This wheel takes the drive from a small pinion and turns a conveyor or feed shaft. 1,200 are needed a year, one per drive. Measure from the shaft's axis and its shoulder face.

- Shaft: 15 mm h7; shoulder 20 mm across, corner radius 0.4 mm.
- Pinion: steel, 20 full-thickness teeth, module 1.5, 20 degrees, standard depth; axis parallel at 75 mm; teeth from 0 to 20 mm off the shoulder.
- Guard wall: 30 mm off the shoulder; a retaining ring or washer must fit too.
- Torque: 20 N m steady at 300 rpm, both ways, for 180 million turns; 50 N m at brief starts.
- The mesh must never bind.
- Users open the bore to 30 mm and add a keyway 3.3 mm deep or a set screw, using ordinary tools.
- Mass: 1.8 kg at most.
- Greased, indoors; tooling for this size is limited to 2,000 euros.

At 75 mm centres a 20-tooth pinion needs an 80-tooth wheel. Users must be able to machine it, so I use soft C45 steel and let pitting set the face width. At 15 mm, the worst single-pair contact sees about 495 N/mm² against an endurance of roughly 500; 12 mm would give 553. That margin is thin and needs a life test.

The hub is 60 mm across, which leaves 11.7 mm of wall over the keyway in a 30 mm bore. Its 10 mm length leaves 5 mm for a retainer. A set screw needs a long tap to reach past the rim. The disc stays solid: at 1.51 kg it needs no recess.

The tooling limit rules out dies. The blank is turned from bar and the teeth are cut with a standard hob, located on the 15 H8 bore. Each tooth is thinned by 0.1 mm for backlash. Bore chamfers of 0.6 mm clear the shaft's corner.

The part in CadQuery (millimetres):

```python
"""Gear."""

from math import acos, cos, hypot, pi, radians, sin, sqrt, tan
import cadquery as cq

MODULE = 1.5
TEETH = 80
PRESSURE_ANGLE = 20
BACKLASH = 0.1  # off the tooth's thickness
ROOT_FILLET = 0.3 * MODULE
PITCH_D = MODULE * TEETH
TIP_D = PITCH_D + 2 * MODULE
ROOT_D = PITCH_D - 2.5 * MODULE
BASE_D = PITCH_D * cos(radians(PRESSURE_ANGLE))
FACE_WIDTH = 15
HUB_D = 60
HUB_LENGTH = 10
WIDTH = FACE_WIDTH + HUB_LENGTH
BORE_D = 15  # pilot bore, which the buyer keys or pins; through, ISO 286 H8 for an h7 shaft
TIP_CHAMFER = 0.8  # at both ends
HUB_CHAMFER = 1
HUB_FILLET = 0.5
BORE_CHAMFER = 0.6  # at both ends


def involute(d):
    """Angle by which the involute has turned from the base circle at diameter d."""
    pressure = acos(BASE_D / d)
    return tan(pressure) - pressure


def flank_angle(d):
    """Angle at diameter d of the flank of a tooth gap that is centred on +X."""
    half_gap = (pi * MODULE / 2 + BACKLASH) / PITCH_D
    return half_gap + involute(d) - involute(PITCH_D)


def polar_point(d, angle):
    """Point at diameter d and an angle from +X."""
    return (d / 2 * cos(angle), d / 2 * sin(angle))


# The root fillet's centre lies on an involute offset from the flank by the fillet's radius
center_d = ROOT_D + 2 * ROOT_FILLET
root_angle = flank_angle(center_d) - 2 * ROOT_FILLET / BASE_D
fillet_d = hypot(BASE_D, sqrt(center_d**2 - BASE_D**2) - 2 * ROOT_FILLET)

# One tooth gap: two involute flanks and a rounded root
flank = [
    polar_point(d, flank_angle(d))
    for d in (fillet_d, PITCH_D - MODULE, PITCH_D, TIP_D, TIP_D + MODULE)
]
gap = (
    cq.Workplane("XY")
    .moveTo(ROOT_D / 2, 0)
    .threePointArc(polar_point(ROOT_D, root_angle / 2), polar_point(ROOT_D, root_angle))
    .tangentArcPoint(flank[0], relative=False)
    .spline(flank[1:], includeCurrent=True)
    .lineTo(flank[-1][0], 0)
    .close()
    .extrude(FACE_WIDTH)
    .mirror("XZ", union=True)
    .solids()
    .val()
)

# Disc and hub in one
gear = (
    cq.Workplane("XZ")
    .moveTo(BORE_D / 2 + BORE_CHAMFER, 0)
    .lineTo(TIP_D / 2 - TIP_CHAMFER, 0)
    .lineTo(TIP_D / 2, TIP_CHAMFER)
    .lineTo(TIP_D / 2, FACE_WIDTH - TIP_CHAMFER)
    .lineTo(TIP_D / 2 - TIP_CHAMFER, FACE_WIDTH)
    .lineTo(HUB_D / 2 + HUB_FILLET, FACE_WIDTH)
    .tangentArcPoint((HUB_D / 2, FACE_WIDTH + HUB_FILLET), relative=False)
    .lineTo(HUB_D / 2, WIDTH - HUB_CHAMFER)
    .lineTo(HUB_D / 2 - HUB_CHAMFER, WIDTH)
    .lineTo(BORE_D / 2 + BORE_CHAMFER, WIDTH)
    .lineTo(BORE_D / 2, WIDTH - BORE_CHAMFER)
    .lineTo(BORE_D / 2, BORE_CHAMFER)
    .close()
    .revolve(360, (0, 0, 0), (0, 1, 0))
)

# Teeth, straight across the disc
gaps = (
    cq.Workplane("XY")
    .polarArray(0, 180 / TEETH, 360, TEETH)
    .eachpoint(lambda loc: gap.moved(loc))
)

result = gear.cut(gaps)
```
